- Outer half of a walking toy robot's left thigh. It swings 11.5 degrees each way.
- Datum: hip axis in the joint plane with the inner half; x back, y up, z outward.
- Hip: a 2.3 × 8 mm tapping screw at x −7 clamps both halves to a driven boss. The boss ends 1.4 mm inside the joint and needs 5 mm of thread.
- Knee, at y −26: the inner half brings a 4.3 mm spigot, 0.8 long, with a pilot hole for a 2.3 × 6 mm screw from this side.
- On the same axis the shin has a peg, 4.9 mm at its root and 3.5 long with a 0.3 mm lead-in at its tip, pointing inward from z 11.9. The shin turns on it.
- A link 4.4 mm thick runs inside, centred on the joint, 7.5 mm behind the knee line, and leaves at the bottom.
- Worst load: 55 N across the shin's peg.
- 200,000 a year.

Screw and pivot share the knee axis, so one hole does both jobs. A 7.6 mm boss rises to z 11.7, 0.2 mm short of the shin. Its well is 4.9 mm at the bottom, where the knee screw's head sits 2.2 mm from the joint, and widens to 5.1 mm at the mouth, where the shin's peg runs. The fitted shin then hides the screw. The peg enters 3.3 mm and, less its lead-in, bears on 3.0 mm, at 55 / (4.9 × 3.0) = 3.7 MPa, low enough for plain ABS.

At the hip, the screw's head bears on a 1.4 mm floor: 8 − 1.4 − 1.4 leaves 5.2 mm of thread in the boss.

The piece is an injection-moulded shell with 1.0 mm walls. Its lower edge is cut away 2.6 mm deep from the joint, which leaves the link 0.4 mm. A rebate takes the inner half's lip, and the rim stands back 0.2 mm to give an even shadow line. A raised ridge and a knee guard complete the outside. The ridge is hollowed from behind to a 1.0 mm wall: if it were solid, the wall there would be up to 2.7 mm thick, 1.7 mm more than the rest, and would leave sink marks on the visible face and slow the cooling.

The part in CadQuery (millimetres):

```python
"""Left thigh outer."""

import math
import cadquery as cq

WALL = 1.4
LIMB_SKIN = 1.0
DRAFT = 1.5  # of skins
CORE_DRAFT = 0.6  # of bosses, wells and ribs
FAR = 30  # reaches out of any half shell
LIP_W, LIP_H = 0.4, 0.6  # the stepped lip of every seam
SEAM_GAP = 0.2  # the dark line down thighs and boots
SLIP = 0.1  # play of laid-in pieces
PLAY = 0.2
CLEAR_D, BOSS_D, WELL_D = 2.5, 4.6, 4.9
SPIGOT = 0.8  # each screw boss enters the other half and locates it
SEAT = SPIGOT + WALL  # floor of a screw well
THIGH_L = 26
LINK_OFFSET = (7.5, -5.5)  # the rear link's pins from hip and knee
# rows (y, x0, x1, height, fullness)
THIGH = [(-25.7, -12, 12, 10.6, 3), (-23.5, -13, 12.8, 11.5, 3), (-19, -13, 13, 11.5, 3), (-15.6, -12.9, 13.1, 11.3, 3), (-11.3, -12.7, 13.3, 10.8, 3),
         (-8, -12.5, 13.4, 10.3, 3), (0, -11.9, 13.3, 8.7, 3), (5, -10.2, 11, 7.4, 2.8), (8, -6.6, 7, 5.4, 2.5), (9.1, -3, 3.4, 3, 2.2)]
THIGH_RIDGE = [(-17.6, -5.5, 5.5, 13, 4), (-13, -5.5, 5.5, 12.7, 4), (-4, -4, 4.5, 10.7, 4), (3.5, -3, 3.5, 8.9, 4)]
THIGH_SCREW = (-7, 0)
KNEE_BOSS_D, KNEE_TOP = 7.6, 11.7
KNEE_GUARD_R, KNEE_GUARD_H = 10, 5
LINK_T = 4.4


def rod(x, y, z0, z1, d, draft=0.0):
    """A round along Z, d across at z0; it narrows toward z1 by the draft."""
    base, long = cq.Vector(x, y, z0), z1 - z0
    if draft:
        return cq.Workplane(obj=cq.Solid.makeCone(d / 2, d / 2 - long * math.tan(math.radians(draft)), long, base))
    return cq.Workplane(obj=cq.Solid.makeCylinder(d / 2, long, base))


def block(x0, x1, y0, y1, z0, z1):
    return cq.Workplane("XY").box(x1 - x0, y1 - y0, z1 - z0, centered=False).translate((x0, y0, z0))


def running(steps):
    """The running sums of the steps, from 0."""
    run = [0]
    for step in steps:
        run.append(run[-1] + step)
    return run


def place(run, s):
    """The number of the step in which s lies."""
    return sum(r <= s for r in run) - 1


def fair(rows, count):
    """Rows at even steps, on curves that pass through the given ones and never overshoot them."""
    steps = [max(math.hypot(b[1] - a[1], b[0] - a[0]), math.hypot(b[2] - a[2], b[0] - a[0]), abs(a[3] - b[3])) for a, b in zip(rows, rows[1:])]
    rates = [[(v - u) / h for u, v in zip(a, b)] for a, b, h in zip(rows, rows[1:], steps)]
    slopes = [rates[0], *([2 * p * q / (p + q) if p * q > 0 else 0 for p, q in zip(a, b)] for a, b in zip(rates, rates[1:])), rates[-1]]
    run, out = running(steps), []
    for i in range(count):
        s = run[-1] * i / (count - 1)
        k = min(place(run, s), len(steps) - 1)
        t, h = (s - run[k]) / steps[k], steps[k]
        out.append([(1 + 2 * t) * (1 - t) ** 2 * a + t * (1 - t) ** 2 * h * p + t * t * (3 - 2 * t) * b + t * t * (t - 1) * h * q
                    for a, b, p, q in zip(rows[k], rows[k + 1], slopes[k], slopes[k + 1])])
    return out


def shrunk(rows, wall):
    """The rows of the surface that lies one wall further in."""
    out = []
    for y, x0, x1, high, full in rows:
        near = [(other, math.sqrt(wall ** 2 - (other[0] - y) ** 2)) for other in rows if abs(other[0] - y) < wall]
        da = max(other[1] - x0 + reach for other, reach in near)
        db = max(x1 - other[2] + reach for other, reach in near)
        dh = max(high - other[3] + reach for other, reach in near)
        ends = min(abs(rows[0][0] - y), abs(rows[-1][0] - y))
        if ends > wall - 0.04 and min(x1 - x0 - da - db, 2 * (high - dh)) > 2:
            out.append([y, x0 + da, x1 - db, high - dh, full])
    return out


def arch(row, lean, tilt, points=16):
    """One section of a skin. Its sides lean in, its plane tilts, and its feet run on below the parting."""
    y, x0, x1, high, full = row
    half = (x1 - x0) / 2
    lean = min(lean * high, 0.5 * half)
    turns = [k * math.pi / 200 for k in range(201)]
    rise = [abs(math.sin(t)) ** (2 / full) if 0 < k < 200 else 0 for k, t in enumerate(turns)]
    fine = [complex(half - (half - lean * r) * math.copysign(abs(math.cos(t)) ** (2 / full), math.cos(t)), high * r) for t, r in zip(turns, rise)]
    run = running(abs(q - p) for p, q in zip(fine, fine[1:]))
    spots = [(place(run, s), s) for s in (run[-1] * k / points for k in range(1, points))]
    foot = complex(-lean, -high) / abs(complex(lean, high)) * run[-1] / points
    flat = [foot, 0j, *(fine[i] + (fine[i + 1] - fine[i]) * (s - run[i]) / (run[i + 1] - run[i]) for i, s in spots), fine[-1], fine[-1] - foot.conjugate()]
    curve = [cq.Vector(x0 + p.real, y + tilt * p.imag, p.imag) for p in flat]
    spline = cq.Edge.makeSpline(curve, tangents=[curve[1] - curve[0], curve[-1] - curve[-2]], parameters=list(range(len(curve))), scale=False)
    return cq.Wire.assembleEdges([spline, cq.Edge.makeLine(curve[-1], curve[0])])


def stations(rows, wall):
    """The rows that a skin is lofted through."""
    return fair(shrunk(fair(rows, 300), wall) if wall else rows, 3 * len(rows))


def skin(rows, wall=0.0):
    """A smooth half body over the parting face through the rows; with a wall, the room inside it."""
    rows = stations(rows, wall)
    count, slope, sections = len(rows), math.tan(math.radians(DRAFT)), []
    for k, row in enumerate(rows):
        before, after = rows[max(k - 1, 0)], rows[min(k + 1, count - 1)]
        dy = after[0] - before[0]
        steep = min(max(math.hypot(after[i] - before[i], dy) / abs(dy) for i in (1, 2)), 3)
        sections.append(arch(row, slope * steep, slope * (1 - 2 * k / (count - 1))))
    floor = -0.2 if wall else 0
    return cq.Workplane(obj=cq.Solid.makeLoft(sections)).cut(block(-300, 300, -300, 300, floor - 100, floor))


def thigh_plan(more, z0, z1):
    """The outline of the skin's room in the parting face, drawn from z0 to z1."""
    rows = stations(THIGH, LIMB_SKIN + more)
    one, other = [(row[1], row[0]) for row in rows], [(row[2], row[0]) for row in rows]
    return (
        cq.Workplane("XY", origin=(0, 0, z0))
        .spline(one)
        .lineTo(*other[-1])
        .spline(other[-2::-1], includeCurrent=True)
        .close()
        .extrude(z1 - z0)
    )


def thigh_lip():
    """The rebate that takes the seam's tongue, within the runs."""
    z0, z1 = -0.1, LIP_H + SLIP
    band = thigh_plan(-LIP_W - 0.1, z0, z1).cut(thigh_plan(0.55, z0 - 1, z1 + 1))
    runs = cq.Workplane("XY")
    for x0, x1, y0, y1 in [(-15, 15, 4.5, 10), (-15, -9, -19, -4.5), (9, 15, -22, -10)]:
        runs = runs.union(block(x0 - PLAY, x1 + PLAY, y0 - PLAY, y1 + PLAY, -2, 2))
    return band.intersect(runs)


def knee_guard(z0):
    """The knee guard's outline at z0."""
    arc = [math.radians(a) for a in range(180, 241, 15)]
    guard = [(0, 4), (-KNEE_GUARD_R, 4), *[(KNEE_GUARD_R * math.cos(a), KNEE_GUARD_R * math.sin(a)) for a in arc], (0, -2.5)]
    return cq.Workplane("XY", origin=(0, -THIGH_L, z0)).polyline(guard).close()


def seam_line():
    """The outer part of a rim stands back from the parting, which leaves a shadow line."""
    return (
        block(-50, 50, -50, 70, -4, SEAM_GAP)
        .cut(thigh_plan(-0.35, -5, 5))
        .cut(knee_guard(-5).offset2D(-0.7).extrude(10))
        .cut(rod(0, -THIGH_L, -5, 5, KNEE_BOSS_D - 1))
    )


room = (
    skin(THIGH, LIMB_SKIN)
    .union(skin(THIGH_RIDGE, LIMB_SKIN))  # hollows the ridge from behind, against sink marks
    .union(knee_guard(-0.2).offset2D(-1.2).extrude(KNEE_GUARD_H - 1.2 + 0.2, taper=1))
    .cut(rod(0, -THIGH_L, -1, FAR, KNEE_BOSS_D - 0.4, -CORE_DRAFT))
    .cut(rod(*THIGH_SCREW, -3, FAR, WELL_D + 2.2, -CORE_DRAFT))
)

shell = (
    skin(THIGH)
    .union(skin(THIGH_RIDGE))
    .union(knee_guard(0).extrude(KNEE_GUARD_H, taper=1))
    .union(rod(0, -THIGH_L, 0, KNEE_TOP, KNEE_BOSS_D, CORE_DRAFT))
    .cut(room)
    .cut(rod(*THIGH_SCREW, WALL, FAR, WELL_D + 0.3, -2))
    .cut(rod(0, -THIGH_L, SEAT, FAR, WELL_D, -CORE_DRAFT))
    .cut(thigh_lip())
    .cut(seam_line())
)

# the link's opening, and the screws' holes
shell = (
    shell
    .cut(block(KNEE_BOSS_D / 2 + 0.1, LINK_OFFSET[0] + 3.6, -THIGH_L - 1, -THIGH_L + 3, -1, LINK_T / 2 + 0.4))
    .cut(rod(*THIGH_SCREW, -1, WALL, CLEAR_D))
    .cut(rod(0, -THIGH_L, -1, SPIGOT, BOSS_D - 0.1))  # the socket for the other half's spigot
    .cut(rod(0, -THIGH_L, 0, SEAT, CLEAR_D))
)

result = shell
```
